A robot cleaner's 230 ml water tank slides out rearward and is made in two halves; this is the upper one, 100,000 a year. From the robot's centre on the floor (y rearward, z up), the lower half ends at z = 25 with a lip 1 high, lying 1.1 to 2 inside the outline and topped by a 0.3 ridge; the robot's side there has a radius of 149.1 and leans in 3.5°, and the tank's bay has its front wall at y = 66, which slants rearward at 45° beyond x = ±96, a central bulge of x = ±58 reaching y = 132 with 30 mm corners, and a roof that comes down to z = 64 only in a ledge, 127.5 to 134 from the robot's axis, and in the lower edge of the robot's side, from 144.2 outward. A soft plug with a 30.6 x 14.6 oval neck and a 42 x 23 cap, 1.6 thick, closes it at x = -78, y = 92, the owner must see the level, and catches let go at a pull of up to 16 N.

The owner has to see the water and to pull 16 N with wet fingers. Clear ABS, injection moulded with 2 mm walls, shows the level against grooves on the outside, and it welds to a lower half of the same plastic.

The edge has an inner step 1 wide that fits over the lip. The ridge melts in an ultrasonic weld and the top sinks 0.3 onto it, so the joint is tight without glue.

The shape keeps 0.6 from the bay's walls and follows the robot's side. In the rear is a recess 40 wide, with a lip standing 7 mm above its floor, and a fingertip hooks behind that. The roof is at z = 62 to clear the plug's cap. Four small pads rise 1.6 higher, to stop the tank from tipping up in the bay. The front two lie under the roof's ledge. The rear two stand at x = ±38, where their outer ends catch the lower edge of the robot's side by 1.5; 4 mm further inward they would end in the hollow behind the ledge and catch that edge by only 0.2. A low ring round the filling hole surrounds the cap.

CAD program (build123d, mm):

```python
"""Tank top, in the robot's axes, as it rests on the ridge before the weld; the weld lowers it by 0.3."""

from math import degrees, radians, tan
from build123d import *

DRAFT = 0.6
HEIGHT = 73
BODY_R = 149  # radius of the robot's side at SEAM_Z
SIDE_LEAN = 3.5
SEAM_Z = 27  # top shell on chassis
BAY_Y, BAY_X = 66, 96  # front wall of the bay; beyond BAY_X it slants back at 45 degrees
BULGE_X = 58
BULGE_Y = 132
BULGE_R = 30
SILL_X = 18
SILL_L = 2
SILL_Z = 20.5
TANK_GAP = 0.6
TANK_SEAM_Z = 25
TANK_TOP_Z = 62
TANK_WALL = 2
WELD_LIP = 1
WELD_SINK = 0.3
GRIP_X, GRIP_Y, GRIP_Z, GRIP_LIP_Z = 20, 138.6, 38, 45  # finger recess in the tank's rear
TANK_TICKS = [(32.5, 14), (41, 8), (50, 14)]  # height and length: 100, 150 and 200 ml
PLUG_X, PLUG_Y, PLUG_W, PLUG_L, FILL_W, FILL_L = -78, 92, 23, 42, 14, 30
TANK_PAD = 1.6  # height of the pads against tipping
MOP_POST_X = 95
MOP_POST_Y = 88
CUT = Mode.SUBTRACT


def slope(angle):
    return tan(radians(angle))


def side_r(z):
    """Radius of the outer wall at height z."""
    return BODY_R - (z - SEAM_Z) * slope(SIDE_LEAN)


def outline(*corners):
    """A face through (x, y) or (x, y, corner radius)."""
    with BuildSketch() as sketch:
        Polygon(*[c[:2] for c in corners], align=None)
        for x, y, r in (c for c in corners if len(c) == 3 and c[2]):
            fillet(sketch.vertices().sort_by_distance((x, y, 0))[0], r)
    return sketch.face()


def rectangle(x0, x1, y0, y1, r=0):
    return outline((x0, y0, r), (x1, y0, r), (x1, y1, r), (x0, y1, r))


def oval(x, y, length, width, turn=0):
    with BuildSketch() as sketch:
        with Locations((x, y)):
            SlotOverall(length, width, rotation=turn)
    return sketch.face()


def grown(face, by):
    return Face(face.outer_wire().offset_2d(by, kind=Kind.INTERSECTION))


def prism(face, z0, z1, draft=DRAFT):
    """The face at z0, drawn to z1 and narrowing by the draft; a negative draft widens it."""
    if draft < 0:
        return prism(grown(face, abs(z1 - z0) * slope(-draft)), z1, z0, -draft)
    face = face if face.normal_at().Z > 0 else -face
    up = (0, 0, abs(z1 - z0))
    solid = Solid.extrude_taper(face, up, draft) if draft else Solid.extrude(face, up)
    return Pos(0, 0, z0) * (solid if z1 > z0 else solid.mirror(Plane.XY))


def block(x0, x1, y0, y1, z0, z1, draft=DRAFT, r=0):
    return prism(rectangle(x0, x1, y0, y1, r), z0, z1, draft)


def turned(corners, start=0, sweep=360):
    """A section of (r, z) corners, turned about z."""
    return Rot(0, 0, start) * Solid.revolve(Plane.XZ * outline(*corners), sweep, Axis.Z)


def both(*solids):
    """Features of the left side, with those of the right."""
    return [*solids, *(s.mirror(Plane.YZ) for s in solids)]


def bay_outline(inset):
    """What lies ahead of the tank bay's wall, moved forward by inset."""
    x, y, far = BULGE_X - inset, BAY_Y - inset, 90
    slant = BAY_X + inset * slope(22.5)
    half = [(x, BULGE_Y - inset, BULGE_R - inset), (x, y), (slant, y), (slant + far, y + far), (slant + far, -200)]
    return outline(*half[::-1], *[(-c[0], *c[1:]) for c in half])


def tank_form(inset, z):
    """The tank's solid from its seam up or down to z, less inset all round."""
    r = lambda h: side_r(h) - inset
    if z > TANK_SEAM_Z:
        side = [(r(TANK_SEAM_Z), TANK_SEAM_Z), (r(z), z)]
        recess = block(-GRIP_X - inset, GRIP_X + inset, GRIP_Y - inset, BODY_R + 10, GRIP_Z - inset, HEIGHT, -DRAFT)  # air passes in front of it
    else:
        side = [(r(TANK_SEAM_Z), TANK_SEAM_Z), (r(TANK_SEAM_Z) - 0.1, 21.5 + 0.4 * inset), (BODY_R - 8.5 - 0.4 * inset, z)]
        recess = block(-SILL_X - TANK_GAP - inset, SILL_X + TANK_GAP + inset, BULGE_Y - 5, BULGE_Y + SILL_L + TANK_GAP + inset, SILL_Z + 0.2 + inset, 0, -DRAFT)
    return turned([(0, TANK_SEAM_Z), *side, (0, z)]) - [prism(bay_outline(-TANK_GAP - inset), TANK_SEAM_Z, z, -DRAFT), recess]


def seam_outline(inset):
    with BuildSketch() as plan:
        Circle(side_r(TANK_SEAM_Z) - inset)
        add(bay_outline(-TANK_GAP - inset), mode=CUT)
    return plan.face()


with BuildPart() as top:
    add(tank_form(0, TANK_TOP_Z))
    add([tank_form(TANK_WALL, TANK_TOP_Z - TANK_WALL), prism(seam_outline(TANK_WALL / 2), TANK_SEAM_Z, TANK_SEAM_Z + WELD_LIP + WELD_SINK, 0)], mode=CUT)  # the step locates the weld
    split(bisect_by=Plane.XY.offset(TANK_SEAM_Z + WELD_SINK))
    inside = side_r(GRIP_LIP_Z) - TANK_WALL
    add(turned([(inside - 0.1, GRIP_Z - 1), (side_r(GRIP_Z - 1), GRIP_Z - 1), (side_r(GRIP_LIP_Z), GRIP_LIP_Z), (inside, GRIP_LIP_Z, 0.8)], 90 - 8.2, 16.4))  # a fingertip hooks behind this lip
    add(prism(oval(PLUG_X, PLUG_Y, PLUG_L + 4, PLUG_W + 4, 90), TANK_TOP_Z, TANK_TOP_Z + 0.8, 0) - prism(oval(PLUG_X, PLUG_Y, PLUG_L + 1, PLUG_W + 1, 90), TANK_TOP_Z, TANK_TOP_Z + 0.8, 0))
    add(both(*[prism(pad, TANK_TOP_Z, TANK_TOP_Z + TANK_PAD, 0) for pad in (oval(38, BULGE_Y + 4.2, 22, 3), oval(MOP_POST_X, MOP_POST_Y, 8, 2, 90))]))  # the rear pads reach under the lower edge of the robot's side
    add(prism(oval(PLUG_X, PLUG_Y, FILL_L, FILL_W, 90), TANK_TOP_Z - 3, TANK_TOP_Z + 1, 0), mode=CUT)
    add([turned([(side_r(z) - 0.2, z - 0.4), (side_r(z) + 1, z - 1), (side_r(z) + 1, z + 1), (side_r(z) - 0.2, z + 0.4)], 44, degrees(length / BODY_R)) for z, length in TANK_TICKS], mode=CUT)

result = top.part
```
